The free end of a gauge's curved bronze tube must be sealed at up to 1.75 MPa, and the same part must carry the pivot of a small link that is pulled with about 0.4 N. The tube ends in a straight oval, 8.5 x 2.4 mm outside; the pivot, a rivet with a 1.1 mm shank, stands 2.55 mm beyond the tube's end on its centre line, with its seat 7 mm to one side of the tube's middle along the 8.5 mm direction, and must be adjustable by 0.5 mm each way along the tube before it is fixed. Nothing may stand more than 3 mm outward of the centre line, because of the case; 200,000 a year, in water or air to 60 °C.

One drawn cup can do both jobs: it laps the tube all round, and a strip of its flange turns up into a lug for the rivet. It is pressed from 0.5 mm brass C260, which draws deep and takes solder.

The bore is 8.7 x 2.6 mm, so solder has 0.1 mm all round. The cup is 3.5 mm deep and the tube normally enters 2.75 mm, which leaves room to slide 0.5 mm each way. The mouth flares with a 1 mm radius and guides the tube in. Pressure pushes the cup off with 1.75 x 21 = 37 N. At the shortest setting about 25 mm² of parallel joint remains, so the solder sees 1.5 MPa. The lug is 3.2 mm wide and runs along the direction of the draw, with the rivet's 1.2 mm hole pierced 5.3 mm from the mouth.

CAD program (OpenSCAD, mm):

```openscad
// Tip piece. A drawn cup, its mouth on z = 0, that laps the tube's end all round; its flange runs on into the lug for the link.

$fn = 96;
eps = 0.01;

TUBE_W = 8.5;
TUBE_H = 2.4;
TUBE_Z = 7.5;
SOLDER_GAP = 0.1;
// tip piece
CAP_DEPTH = 3.5;
CAP_R = 0.5;
CAP_FLANGE = 0.7;
LUG_L = 5.3;
LEVER_T = 0.5;
LEVER_Z = 14;
EYE_D = 3.2;
RIVET_HOLE = 1.2;

END_X = (TUBE_W - TUBE_H) / 2;  // centres of the oval's round ends

// Points of a quarter arc about c, from angle a, turning by +90 or -90.
function arc(c, r, a, turn) =
    let (n = $fn / 4)
    [for (i = [0 : n]) c + r * [cos(a + turn * i / n), sin(a + turn * i / n)]];

// The tip piece's bore, or so much outside it.
module cap_oval(grow) {
    hull()
        for (x = [-END_X, END_X])
            translate([x, 0])
                circle(r = TUBE_H / 2 + SOLDER_GAP + grow);
}

// Half the cup's cross-section, from its middle out, with the fillets at flange and bottom.
module cup_profile(grow) {
    w = TUBE_H / 2 + SOLDER_GAP + grow;
    r_flange = CAP_R + LEVER_T - grow;
    r_bottom = CAP_R + grow;
    polygon(concat(
        [[0, grow - 1], [w + r_flange, grow - 1]],
        arc([w + r_flange, grow + r_flange], r_flange, 270, -90),
        arc([w - r_bottom, grow + CAP_DEPTH - r_bottom], r_bottom, 0, 90),
        [[0, grow + CAP_DEPTH]]
    ));
}

// The solid under the tip piece's inner skin (grow 0) or outer skin (grow LEVER_T): the cup, and the wall of the lug.
module cap_form(grow) {
    lug = LEVER_Z - TUBE_Z + LEVER_T - grow;
    r = CAP_R + LEVER_T - grow;

    rotate([90, 0, 0])
        linear_extrude(height = 20, center = true)
            polygon(concat(
                [[-12, -5], [12, -5], [12, 10], [lug, 10]],
                arc([lug - r, grow + r], r, 360, -90),
                [[-12, grow]]
            ));

    for (x = [-END_X, END_X])
        translate([x, 0, 0])
            rotate_extrude()
                cup_profile(grow);
    for (a = [0, 180])
        rotate([0, 0, a])
            rotate([90, 0, 90])
                linear_extrude(height = 2 * END_X, center = true)
                    cup_profile(grow);
}

difference() {
    intersection() {
        union() {
            translate([0, 0, -eps])
                linear_extrude(height = LUG_L + eps)
                    cap_oval(CAP_FLANGE);
            rotate([90, 0, 90])
                linear_extrude(height = TUBE_W)
                    hull()
                        for (y = [-LUG_L, LUG_L])
                            translate([0, y])
                                circle(d = EYE_D);
        }
        cap_form(LEVER_T);
    }
    cap_form(0);
    translate([0, 0, LUG_L])
        rotate([0, 90, 0])
            cylinder(h = TUBE_W, r = RIVET_HOLE / 2);
}
```
